Two digital pressure switches have to stand close behind a window in the load port's lower cover, so that they can be read with the cover on. This part holds them off the control housing.

Take x from the unit's centre line, z from its lowest edge, and distance forward from the housing's front face. The housing offers M4 threads at x 11 and 91, z 399. The switches are 30 x 30 mm and 25 mm deep, with keys 0.8 mm proud, and weigh 45 g each. Their centres belong at x 26 and 76, z 462. The window's rear face is 93 mm forward.

Each switch has two M3 threads in its back, at (-10, -10) and (10, 10) from its centre, and an M5 air port in the middle. The port's fitting is 9.2 mm across its corners. Tubes of 4 mm come up from below, between switches and housing, and a valve's lead goes down there. Yearly need: 300.

The switches must stand well forward of the housing, yet weigh only 0.9 N together. A Z-shaped strip with two bends does that, cut by laser from 2 mm 5052-H32 aluminium, and 300 a year need no tool of their own.

Its front face stands 63 mm from the housing. With 25.8 mm of switch and keys, 4.2 mm remains to the window. The lower flange takes the two M4 screws at z 399, below the step, where a driver reaches them from the front.

The tubes and the valve's lead pass through a 74 x 41 mm opening in the step. It leaves a 13 mm strip at each side. The switches' weight acts about 65 mm in front of the strips' rear ends: 0.9 x 65 / (2 x 13 x 2² / 6) gives about 3 MPa, which is negligible.

The holes behind the air ports are 13 mm wide, so the fittings pass through and seat directly on the switches.

The model, in CadQuery:

```python
"""Gauge bracket.

x and z are the brief's. The housing's front face lies at y = -165, and forward is -y.
"""

import cadquery as cq


def both(size, about=0):
    return (about - size, about + size)


def grid(us, vs):
    return [(u, v) for u in us for v in vs]


CLEAR = {2: 2.4, 3: 3.4, 4: 4.5, 5: 5.5, 6: 6.6, 8: 9}
POCKET_R = 9
PANE_AT = (51, 462)
INNER_T = 2
CASE_Y = -165
GAUGES, GAUGE_Y, GAUGE_HOLES = grid(both(25, PANE_AT[0]), [PANE_AT[1]]), -228, [(-10, -10), (10, 10)]
GAUGE_STEP_Z = PANE_AT[1] - 45
GAUGE_BRACKET_Z, GAUGE_TUBE_WAY = (GAUGE_STEP_Z - 28, PANE_AT[1] + 20), (both(37, PANE_AT[0]), (GAUGE_Y + 11, CASE_Y - 11))
GAUGE_PORT_HOLE = 13
GAUGE_BRACKET_W = 100
GAUGE_BRACKET_SCREWS = grid(both(40, PANE_AT[0]), [GAUGE_STEP_Z - 18])

face, step = GAUGE_Y + INNER_T, GAUGE_STEP_Z

# The bent sheet, with sharp corners
part = (
    cq.Workplane("YZ", origin=(PANE_AT[0], 0, 0))
    .polyline([
        (CASE_Y, GAUGE_BRACKET_Z[0]),
        (CASE_Y, step),
        (face, step),
        (face, GAUGE_BRACKET_Z[1]),
        (GAUGE_Y, GAUGE_BRACKET_Z[1]),
        (GAUGE_Y, step - INNER_T),
        (CASE_Y - INNER_T, step - INNER_T),
        (CASE_Y - INNER_T, GAUGE_BRACKET_Z[0]),
    ])
    .close()
    .extrude(GAUGE_BRACKET_W / 2, both=True)
)

# Inside and outside radii of the two bends
for y, z, radius in [
    (CASE_Y, step, 2 * INNER_T),
    (CASE_Y - INNER_T, step - INNER_T, INNER_T),
    (face, step, INNER_T),
    (GAUGE_Y, step - INNER_T, 2 * INNER_T),
]:
    part = part.edges(cq.selectors.NearestToPointSelector((PANE_AT[0], y, z))).fillet(radius)

# Opening for the gauge tubes
us, vs = GAUGE_TUBE_WAY
tube_way = (
    cq.Workplane("XY", origin=(sum(us) / 2, sum(vs) / 2, step - INNER_T))
    .box(us[1] - us[0], vs[1] - vs[0], 2 * INNER_T, centered=(True, True, False))
    .edges("|Z")
    .fillet(POCKET_R)
)
part = part.cut(tube_way)

# Screw holes in the rear flange
part = (
    part.copyWorkplane(cq.Workplane("XZ", origin=(0, CASE_Y, 0)))
    .pushPoints(GAUGE_BRACKET_SCREWS)
    .circle(CLEAR[4] / 2)
    .cutBlind(INNER_T)
)

# Screw and port holes of the gauges
part = (
    part.copyWorkplane(cq.Workplane("XZ", origin=(0, GAUGE_Y, 0)))
    .pushPoints([(x + u, z + v) for x, z in GAUGES for u, v in GAUGE_HOLES])
    .circle(CLEAR[3] / 2)
    .cutBlind(-INNER_T)
    .copyWorkplane(cq.Workplane("XZ", origin=(0, GAUGE_Y, 0)))
    .pushPoints(GAUGES)
    .circle(GAUGE_PORT_HOLE / 2)
    .cutBlind(-INNER_T)
)

result = part
```
